Please design the upper end stop for a lifting platform that slides on three posts. One stop goes on top of each post; the datum is the post's end face.

The post is 20 mm hardened shafting with a soft core that can be tapped. A ball bushing, 20 mm bore and 32 mm outside, comes up along it and must be halted exactly at the datum. The platform's plate has a 32 mm hole round the post and passes your piece on its way up. When the platform is at its lowest, a turning steel disc comes down to 8 mm above the datum.

If the drive overruns at full force, each stop gets 5 kN upward. It must come off for service. We need 900 a year.

Everything here is round and small, so it is turned and parted from free-cutting bar: a disc of 30 mm, 6 mm thick.

The diameter is a compromise. It has to pass the platform's 32 mm hole, which leaves 1 mm all round, and still overlap the bushing. Over the 20 mm bore it covers a ring 5 mm wide, but the inner part of that is seal and ball cage, and only the bushing's steel sleeve can take the load. If the sleeve is 2 mm thick, the cap bears on its inner 1 mm, about 90 mm², so 5 kN presses with 55 MPa, which is still little for steel. Check the sleeve's bore on the bushing that is bought: it must not exceed 28 mm.

The thickness leaves 2 mm under the turning disc at its lowest. That only works if nothing stands above the cap, so a single countersunk M6 holds it, with its head flush. The bushing lifts the cap against that head. Shear round the head is 5,000 / (π × 13.5 × 6) = 20 MPa, but bending counts for more. With the load at the cap's rim and the head bearing 5 mm from the centre, the moment across a diameter is 2,500 × 2/π × (15 − 5) = 15,900 Nmm. The section beside the countersink has (30 − 13.5) × 6² / 6 = 99 mm³, which makes 161 MPa. Cold-drawn free-cutting steel yields above 300 MPa, so 6 mm is enough. The screw carries the full 5 kN on 20.1 mm², or 249 MPa, which a class 8.8 screw can take. Undoing that one screw frees the bushing.

The model, in FreeCAD:

```python
"""Post cap."""

import math

import FreeCAD as App
import Part
from FreeCAD import Vector

CLEAR = {3: 3.4, 4: 4.5, 5: 5.5, 6: 6.6, 8: 9, 10: 11, 12: 12.5}
SINK = {4: 9, 5: 11.3, 6: 13.5, 8: 18, 10: 22.4}  # ISO 10642
CAP_D = 30
CAP_T = 6


def make_post_cap():
    cap = Part.makeCylinder(CAP_D / 2, CAP_T)
    hole = Part.makeCylinder(CLEAR[6] / 2, CAP_T + 2, Vector(0, 0, -1))
    sink_r = SINK[6] / 2
    sink_h = sink_r / math.tan(math.radians(90 / 2))
    sink = Part.makeCone(0, sink_r, sink_h, Vector(0, 0, CAP_T - sink_h))
    return cap.cut(hole).cut(sink)


result = make_post_cap()
Part.show(result)
```
